Each of our tilting rotary tables has two hand-tightened clamp screws, and each screw needs a lever. That makes 600 levers a year.

The screw ends in an 18 mm ball. A blind 7.5 mm hole, 13 mm deep, runs into the ball towards its centre and rises 17° from the plane in which the lever swings. The lever must stay in it for good.

At the other end goes a bought plastic knob, 24 mm long and 11 mm across at its base, with an M6 thread 13 mm deep. The middle of the knob should be 65 mm from the screw's axis, so that a pull of 150 N gives 9.8 N m. Users in a hurry will pull twice as hard. The lever is handled with wet gloves, among coolant and chips.

Because the lever rises 17°, a reach of 65 mm needs 65 / cos 17° = 68 mm from the ball's centre to the middle of the knob. The knob therefore seats on a shoulder at 56 mm.

The stem is 7.54 mm, a press fit of 0.04 mm in the ball. It goes in 12 mm, which leaves 1 mm at the bottom of the hole. Outside the ball the rod is 8 mm.

The worst bending is where the stem leaves the ball: 150 N × 59 mm / 42 mm³ = 210 MPa. A double pull makes that 420 MPa, which would bend C45 for good, so the lever is turned from 42CrMo4.

The M6 end projects 11 mm from the shoulder, 2 mm less than the knob's thread is deep, so the knob tightens on the shoulder. A 2 mm undercut lets the thread run out there. Chrome plating keeps off rust.

The part in CadQuery (millimetres):

```python
"""Lever."""

import cadquery as cq

LEVER_PRESS = 0.04
BALL_D = 18
LEVER_L = 56
LEVER_SEAT = 7.5

LEVER_THREAD = (LEVER_L + 2, LEVER_L + 11)

d = LEVER_SEAT + LEVER_PRESS
lever = (
    cq.Workplane("XZ")
    .polyline([
        (0, -3),
        (d / 2, -3),
        (d / 2, BALL_D / 2),
        (8 / 2, BALL_D / 2 + 1),
        (8 / 2, LEVER_L),
        (4.6 / 2, LEVER_L),
        (4.6 / 2, LEVER_THREAD[0]),
        (6 / 2, LEVER_THREAD[0]),
        (6 / 2, LEVER_THREAD[1]),
        (0, LEVER_THREAD[1]),
    ])
    .close()
    .revolve(360, (0, 0), (0, 1))
    .faces("<Z").edges().chamfer(0.5)
    .faces(">Z").edges().chamfer(0.7)
)

result = lever
```
